- Holds a 130 g zoom camera module inside a sealed camera head.
- Origin on the head's tilt axis; the module looks forward.
- Module: its flat underside is 21 mm below the axis and has two M2.5 threads on the centre line, 8 mm ahead of the axis and 20 mm behind it.
- Head: the inside of its rear wall is 34 mm behind the axis, with two M2.5 threads 28.6 mm below the axis, 8 mm to each side.
- The module goes in from the front, and only from there can a screwdriver reach the wall.
- A 3.2 mm lead runs under the module, 31 mm below the axis.
- Knocks of 30 g on the module, whose centre of mass is about 33 mm ahead of the wall.
- Dry gas, no corrosion. 150 a year.

Two flat faces at right angles need no more than a bent strip. It is 2 mm 5052-H32, laser-cut 30 mm wide and bent once; this alloy takes the 2 mm inside radius without cracking.

The long leg lies under the module, from 14 mm ahead of the axis to the wall. The foot turns down, not up, so both wall screws show below the module and can be driven from the front. It ends 32.5 mm below the axis. The lead passes ahead of the foot.

A 30 g knock is 0.13 x 9.81 x 30 = 38 N, which bends the foot with 38 x 33 = 1,250 N mm. Across the two screw holes 24 mm of width is left, a section modulus of 16 mm³, so the stress is about 78 MPa. The alloy yields near 190 MPa.

Those holes start about 2 mm from the bend and would be pulled oval by it, so they are drilled afterwards. All holes are 2.9 mm.

The part in FreeCAD (millimetres):

```python
"""Cradle."""

import math

import FreeCAD as App
import Part
from FreeCAD import Vector

CLEARANCE = {2: 2.4, 2.5: 2.9, 3: 3.4, 4: 4.5, 5: 5.5, 6: 6.6}
ZOOM = (52, 38, 42)
ZOOM_SCREWS = (-8, 20)
CRADLE_T, CRADLE_W, CRADLE_FOOT, CRADLE_SCREWS = 2, 30, 34, [(-28.6, -8), (-28.6, 8)]

top, t, foot = -ZOOM[2] / 2, CRADLE_T, CRADLE_FOOT


def at(x, z):
    """A point of the profile, on the cradle's side at -y."""
    return Vector(x, -CRADLE_W / 2, z)


def bend(r):
    """A quarter arc from the top to the rear, about the centre shared by both bends."""
    x, z = foot - 2 * t, top - 2 * t
    d = r * math.sqrt(0.5)
    return Part.Arc(at(x, z + r), at(x + d, z + d), at(x + r, z)).toShape()


profile = Part.Wire([
    Part.makePolygon([at(foot - 2 * t, top), at(-14, top), at(-14, top - t), at(foot - 2 * t, top - t)]),
    bend(t),
    Part.makePolygon([at(foot - t, top - 2 * t), at(foot - t, -32.5), at(foot, -32.5), at(foot, top - 2 * t)]),
    bend(2 * t),
][0].Edges + [bend(t)] + Part.makePolygon(
    [at(foot - t, top - 2 * t), at(foot - t, -32.5), at(foot, -32.5), at(foot, top - 2 * t)]
).Edges + [bend(2 * t)])
cradle = Part.Face(profile).extrude(Vector(0, CRADLE_W, 0))

r = CLEARANCE[2.5] / 2
holes = [Part.makeCylinder(r, t, Vector(x, 0, top), Vector(0, 0, -1)) for x in ZOOM_SCREWS]
holes += [Part.makeCylinder(r, t, Vector(foot, y, z), Vector(-1, 0, 0)) for z, y in CRADLE_SCREWS]

result = cradle.cut(holes)
Part.show(result)
```
